Datum: the plane through the middle of a fryer's heating element, halfway between its two inner tubes.

- Tubes: 6.7 mm across, parallel, at x ±20; the next ones lie at x ±51.
- Two sensor bulbs, 5 mm across and 70 mm long, lie along the tubes. One must touch a tube, to sense it running dry. The other must sense the oil, away from any tube.
- The bowl's flat floor is 14 mm below the datum. The element must be held at that height.
- The basket's underside is 10 mm above the datum.
- Load: part of the element's 2 N.
- Always in hot oil, touching a sheath at about 230 °C; crumbs must not collect.
- 200,000 a year.

One piece holds the bulbs and supports the element. It is stamped from 304, 0.76 mm thick, which bears the heat and can be resistance welded to the tubes.

A strip 10 mm wide runs under both tubes and touches them. Beyond each tube, at x ±26, it folds down to a leg that stands on the bowl's floor, 14 mm below the datum. The legs clear the tubes by 2.3 mm.

Between the tubes, two flanges fold up, 16 mm apart, and end 6 mm above the datum, 4 mm short of the basket. Each has two 5 mm holes, one of them open towards the tube, in which the bulbs are crimped. Held at two places, a bulb can't swing.

One pair of holes lies at x −14.4, 1.6 mm above the datum. That is 5.85 mm from the tube's centre, the sum of both radii, so bulb and sheath touch. The other pair is at x 8, which leaves 6 mm of oil to the nearest tube. Oil also passes under both bulbs, through a 2.4 mm gap.

The part in CadQuery (millimetres):

```python
"""Bulb clamp. Holds the two sensor bulbs, the limiter's against the sheath; its legs stand the element on the bowl's floor."""

from math import sqrt
import cadquery as cq

PLATE = 0.76
FLOOR_Z = 132
HEAD_Z = 259.5
TUBE = 6.7
LOOP_Z = -113.5
LOOP_INNER_X = 20
BULB_D = 5
BULB_Z = 1.6
BULB_XS = (sqrt(((TUBE + BULB_D) / 2) ** 2 - BULB_Z ** 2) - LOOP_INNER_X, 8)  # the limiter's bulb lies against the sheath, the thermostat's in the oil


def block(x, y, z0, z1):
    """A block centred on the z axis, from z0 up to z1."""
    return cq.Workplane("XY", origin=(0, 0, z0)).rect(x, y).extrude(z1 - z0)


low, leg, sole = -(TUBE + PLATE) / 2, LOOP_INNER_X + 6, FLOOR_Z - HEAD_Z - LOOP_Z
under, over = low - PLATE / 2, low + PLATE / 2

# strip with its legs bent down
legs = (
    block(2 * leg + PLATE, 10, sole, over)
    .edges("|Y and >Z").fillet(2 * PLATE)
    .cut(block(2 * leg - PLATE, 10, sole, under).edges("|Y and >Z").fillet(PLATE))
)

# cradle with its walls bent up
width = 2 * LOOP_INNER_X - TUBE - 1
cradle = (
    block(width, 16 + PLATE, under, 6)
    .edges("|X and <Z").fillet(2 * PLATE)
    .cut(block(width, 16 - PLATE, over, 6).edges("|X and <Z").fillet(PLATE))
)

bulbs = (
    cq.Workplane("XZ")
    .pushPoints([(x, BULB_Z) for x in BULB_XS])
    .circle(BULB_D / 2)
    .extrude(10, both=True)
)

result = legs.union(cradle).cut(bulbs)
```
